Between the two posts of a bed's end frame, 924 mm apart and 32 mm thick, a cross rail has to join an open field of uprights above to a panelled field below; 6,000 are needed a year, for dry rooms. Taking heights from the panels' top edge and lengths from the middle, it holds two 6 mm panels, a centre stile whose 51 x 6.3 mm tenon reaches 12.5 mm up, and seven uprights of 12 x 55 mm with 3 mm corner radii, at 122.4 mm pitch, whose feet stand at 46.5 mm. Each post offers two 8 x 35 mm dowels at 11 and 41 mm, half their length in the rail, and the sleeper's weight goes down the posts, so the rail sees only knocks and racking.

Both edges of this rail are full of joints, so its height follows from how far each neighbour should enter. I give the panels 6.5 mm of lap and the uprights 12 mm of housing: 6.5 + 46.5 + 12 = 65 mm. Between the stile's mortise and the middle upright's, 32 mm of solid wood remains.

It is pine, 22 mm thick, which leaves 4.8 mm cheeks beside the uprights and sets the rail 5 mm back from the posts' faces. The upright mortises are routed 0.4 mm over size with 3.2 mm corners, so the rounded uprights drop in without squaring. They are 13 mm deep, with 1 mm for glue.

The panel groove is 6.5 x 7 mm and runs the full length, a single straight pass. The stile's mortise has round ends outside the tenon's square corners. Dowel bores in the ends are 18.5 mm deep. The rail is painted white, with its long edges eased to 1.5 mm.

The model, in CadQuery:

```python
"""Middle rail, drawn upside down: the panels enter at +z, the uprights at -z.

The origin is at the rail's centre, which lies 26 mm above the panels' top edge in the bed.
"""

import cadquery as cq

BED_W = 1054
MEMBER_W = 65  # posts, stiles and cross rails
FRAME_T = 22
SPAN = BED_W - 2 * MEMBER_W
EASE = 1.5  # radius on the edges that a hand meets
UPRIGHTS, UPRIGHT_W, UPRIGHT_T, UPRIGHT_R = 7, 55, 12, 3
UPRIGHT_PITCH = (SPAN + UPRIGHT_W) / (UPRIGHTS + 1)
PANEL_T = 6
UPRIGHT_FIT = 0.4
SHEET_FIT = 0.5
GROOVE_W = PANEL_T + SHEET_FIT
GROOVE_D = 7
TENON_L = 19
TENON_W = MEMBER_W - 2 * GROOVE_D
HOUSED = 12  # an upright's length in each rail
GLUE_ROOM = 1  # under a tenon, upright or dowel
DOWEL_D, DOWEL_L, DOWEL_PITCH = 8, 35, 30


def row(count, pitch):
    return [(k - (count - 1) / 2) * pitch for k in range(count)]


UPRIGHT_YS = row(UPRIGHTS, UPRIGHT_PITCH)
DOWEL_ZS = row(2, DOWEL_PITCH)
HALF_BORE = DOWEL_L / 2 + GLUE_ROOM

rail = cq.Workplane("XY").box(FRAME_T, SPAN, MEMBER_W).edges("|Y").fillet(EASE)

for end in ("<Y", ">Y"):
    rail = (
        rail.faces(end)
        .workplane(origin=(0, 0, 0))
        .pushPoints([(0, z) for z in DOWEL_ZS])
        .hole(DOWEL_D, HALF_BORE)
    )

top = (0, 0, MEMBER_W / 2)
groove = cq.Workplane("XY", origin=top).rect(GROOVE_W, SPAN).extrude(-GROOVE_D)
# centre stile's mortise
mortise = (
    cq.Workplane("XY", origin=top)
    .slot2D(TENON_W + GROOVE_W, GROOVE_W, 90)
    .extrude(-TENON_L - GLUE_ROOM)
)
housings = (
    cq.Workplane("XY", origin=(0, 0, -MEMBER_W / 2))
    .pushPoints([(0, y) for y in UPRIGHT_YS])
    .rect(UPRIGHT_T + UPRIGHT_FIT, UPRIGHT_W + UPRIGHT_FIT)
    .extrude(HOUSED + GLUE_ROOM)
    .edges("|Z")
    .fillet(UPRIGHT_R + UPRIGHT_FIT / 2)
)

result = rail.cut(groove).cut(mortise).cut(housings)
```
